In each pole of a breaker, a hinged steel armature trips the mechanism when a short circuit magnetises it. A bracket carries its hinge and fastens the heater bar. The datum is the hinge axis, on the pole's centre line.

- Hinge pin: 3 mm. The armature is 19.6 mm wide at the hinge.
- At rest the armature leans 12°, its top to the back. Its tail is 24.6 mm wide and, with the armature upright, lies 5.9 to 8.9 mm above the hinge, its back face 7.1 mm behind it. The tail rests back against the bracket. This rest must be adjustable, as it sets the trip current.
- Heater: 18 mm wide, its back 16.8 mm behind the hinge. Also on its back, the magnet's yoke reaches up to 3.7 mm below the hinge, and the braid starts 7 mm above it.
- Rivet, 3 mm: 1 mm up, 4.6 mm left.
- M4 screw from behind: 1 mm up, 3.6 mm right. The case's post is 20.3 mm behind the hinge.
- The magnetic flux must not bypass the armature's air gap.
- Heater at 125 °C; 90,000 a year.

Flux must cross the air gap, so the bracket cannot be ordinary steel. C260 brass is non-magnetic, stands the heater's 125 °C and bends well.

It is a U punched and folded from 2 mm sheet. The web lies against the heater's back. The legs stand 20.6 mm apart inside, which clears both the 18 mm heater and the 19.6 mm armature, and carry the hinge pin in 3.1 mm holes.

Each leg ends in a horn 3 mm wide at its tip, whose front edge follows the armature's 12° lean. The tail rests there. A horn this narrow can be bent with pliers to set the trip current. Bent forward, it narrows the air gap and lowers the current. Bent back, it hardly raises it: the tail's lower edge, 4.3 mm above the hinge at rest, still meets the leg, which is solid up to 5.6 mm. So the armature's spring must be strong enough that every pole trips at or above its set current before the horns are bent.

Two millimetres of brass is short for an M4 thread, so a collar is drawn from the web and tapped, giving 3.5 mm. The collar's end also meets the case's post, so one screw holds the bracket and the heater riveted to it. A 3.1 mm hole beside it takes the rivet.

The part in build123d (millimetres):

```python
"""Armature bracket. Of brass, so that the flux must cross the air gap; the horns on which the armature's tail rests are bent to set the trip current.

The origin is the hinge axis on the pole's centre line; x points back, y up and z right. PAD, HEATER_BACK, MAGNET_Z and BRACKET_Z are depths and heights in the breaker, where the hinge lies at CLAPPER."""

from build123d import *

def turn(point, angle):
    return Vector(point).rotate(Axis.Z, angle)


PAD = 57
HEATER_T = 2.5
HEATER_BACK = PAD + HEATER_T
MAGNET_Z = 42
BRACKET_Z = 52
BRACKET_SCREW_X = 3.6
COLLAR = 1.5
MAGNET_IN = 10.3
RIVETS = ((MAGNET_Z, 0), (BRACKET_Z, -4.6))
CLAPPER = Vector(42.7, 51)
POLE_FACE = 7.1
RUN_UP = 12
SHEET = 2


def outline(*corners, holes=()):
    """A plate's face from its corners (x, y, radius) and holes (x, y, diameter); a Vector may stand for x, y."""
    def point(item):
        return Vector(*item[:-1])
    with BuildSketch() as face:
        with BuildLine():
            FilletPolyline([point(c) for c in corners], radius=[c[-1] for c in corners], close=True)
        make_face()
        for hole in holes:
            with Locations(point(hole)):
                Circle(hole[-1] / 2, mode=Mode.SUBTRACT)
    return face.sketch


def strip(thickness, radius, *points):
    """The section of a bent strip, from its middle line and inner bend radius."""
    with BuildSketch() as face:
        with BuildLine():
            FilletPolyline(*points, radius=radius + thickness / 2)
        trace(line_width=thickness)
    return face.sketch


def channel(cheek, web, way, inside, thickness, radius=1):
    """A sheet U with two like cheeks: the web's outer face lies at x = web, the cheeks stand along x toward way."""
    x, z = web + way * thickness / 2, inside + thickness / 2
    section = strip(thickness, radius, (x + way * 60, -z), (x, -z), (x, z), (x + way * 60, z))
    extrude(Plane.XZ * section, 60, both=True)
    extrude(cheek, 30, both=True, mode=Mode.INTERSECT)


def drill_x(x, places, diameter, depth=20, mode=Mode.SUBTRACT):
    with Locations([(x, y, z) for y, z in places]):
        Cylinder(diameter / 2, depth, rotation=(0, 90, 0), mode=mode)


def heater_channel(leg, rivet_at, thickness, radius):
    channel(leg, HEATER_BACK + thickness - CLAPPER.X, -1, MAGNET_IN, thickness, radius)
    drill_x(HEATER_BACK - CLAPPER.X, [(rivet_at[0] - CLAPPER.Y, rivet_at[1])], 3.1)


root, horn = turn((POLE_FACE, 5.3), -RUN_UP), turn((POLE_FACE, 10.5), -RUN_UP)
leg = outline((25, -3.6, 0), (-4, -3.6, 3.5), (-4, root.Y, 3.5), (root, 0.5), (horn, 1), (horn + Vector(3, 0), 1),
              (horn.X + 3, 5.6, 1), (25, 5.6, 0), holes=[(0, 0, 3.1)])
web, screw_at = HEATER_BACK + SHEET - CLAPPER.X, [(BRACKET_Z - CLAPPER.Y, BRACKET_SCREW_X)]
with BuildPart() as bracket:
    heater_channel(leg, RIVETS[1], SHEET, 1.6)
    drill_x(web + COLLAR / 2, screw_at, 4 + SHEET, COLLAR, Mode.ADD)  # tapped collar
    drill_x(web, screw_at, 4)

result = bracket.part
```
